An air filter-regulator of 0.33 kg has to hang upright behind a laboratory machine, its axis 30.5 mm from a flat wall, where its knob is turned by hand. It has an M30 × 1.5 neck that stands 8 mm above a shoulder 39 mm in diameter and takes a panel nut 5 mm thick with a 40 mm flange; from 11 mm below the shoulder its body is square, with corners that swing 26.3 mm from the axis. The wall offers two M4 threads, 17 mm each side of the axis and 9 mm below the shoulder, and the yearly need is 30 brackets in ordinary room air.

A folded angle is enough here: a shelf for the neck and a leg for the wall. I cut it from 2 mm DC01 steel, fold it once, and zinc plate it against rust.

The sheet's thickness is bounded from above twice. The neck's 8 mm must pass the shelf and fill the 5 mm nut, and the body's corners come within 4.2 mm of the wall, so a 2 mm leg leaves about 2 mm free. Strength is no issue: 3.3 N at 28.5 mm bends the 52 mm wide shelf at the fold with 94 / 34.7 = 2.7 N/mm². The hand on the knob counts for more: if it leans there with 50 N, the fold sees 53.3 × 28.5 / 34.7 = 44 N/mm², and DC01 yields at 140 or above.

The neck's hole is 30.5 mm wide, and the shelf's front follows it at a radius of 22 mm, so the nut's flange lies fully on metal. Two level slots 4.5 mm high let the bracket shift 3 mm to either side before the screws are tightened. The leg's lower corners are rounded to 2 mm.

The part in OpenSCAD (millimetres):

```openscad
// Regulator bracket, drawn where it sits on the machine, z up: the wall's face
// is y = 56, the regulator's axis x = 0, y = 25.5, and its shoulder bears
// under the shelf at z = 467.

$fn = 96;
eps = 0.01;

CLEAR_4 = 4.5;
HOOD_Y0 = 64;
RAISED_T = 8;
REG_Y = 25.5;
REG_SHELF_Z = 469;
REG_NECK = 30;

back = HOOD_Y0 - RAISED_T;
width = 52;
height = 26;
t = 2;
bend = 4;           // outside radius of the fold
corner = 2;
shelf_r = 22;
slot_length = 6;    // between centres
REG_HOLES = [for (s = [-1, 1]) [s * 17, back, REG_SHELF_Z - 11]];

// The section of the folded sheet, drawn in y and z.
module folded() {
    difference() {
        offset(r = bend) fold_core();
        offset(r = bend - t) fold_core();
    }
}

module fold_core() {
    translate([-10, REG_SHELF_Z - height - 10])
        square([back - bend + 10, height - bend + 10]);
}

// The shelf narrows to a round nose about the regulator.
module plan() {
    polygon(concat(
        [for (a = [190:2:350]) [shelf_r * cos(a), REG_Y + shelf_r * sin(a)]],
        [
            [width / 2, back - 10],
            [width / 2, back],
            [-width / 2, back],
            [-width / 2, back - 10]
        ]
    ));
}

// The flange seen from the front, its lower corners rounded.
module flange() {
    hull() {
        for (s = [-1, 1])
            translate([s * (width / 2 - corner), REG_SHELF_Z - height + corner])
                circle(r = corner);
        translate([-width / 2, REG_SHELF_Z - corner])
            square([width, corner + 1]);
    }
}

module slot(length, d) {
    hull()
        for (s = [-1, 1])
            translate([s * length / 2, 0])
                circle(d = d);
}

difference() {
    intersection() {
        rotate([90, 0, 90])
            linear_extrude(width + 2, center = true)
                folded();
        translate([0, 0, REG_SHELF_Z - height - 1])
            linear_extrude(height + 2)
                plan();
        translate([0, back + 1, 0])
            rotate([90, 0, 0])
                linear_extrude(back + 2)
                    flange();
    }

    translate([0, REG_Y, REG_SHELF_Z - t - eps])
        cylinder(d = REG_NECK + 0.5, h = t + 2 * eps, $fn = 192);

    for (hole = REG_HOLES)
        translate(hole + [0, eps, 0])
            rotate([90, 0, 0])
                linear_extrude(t + 2 * eps)
                    slot(slot_length, CLEAR_4);
}
```
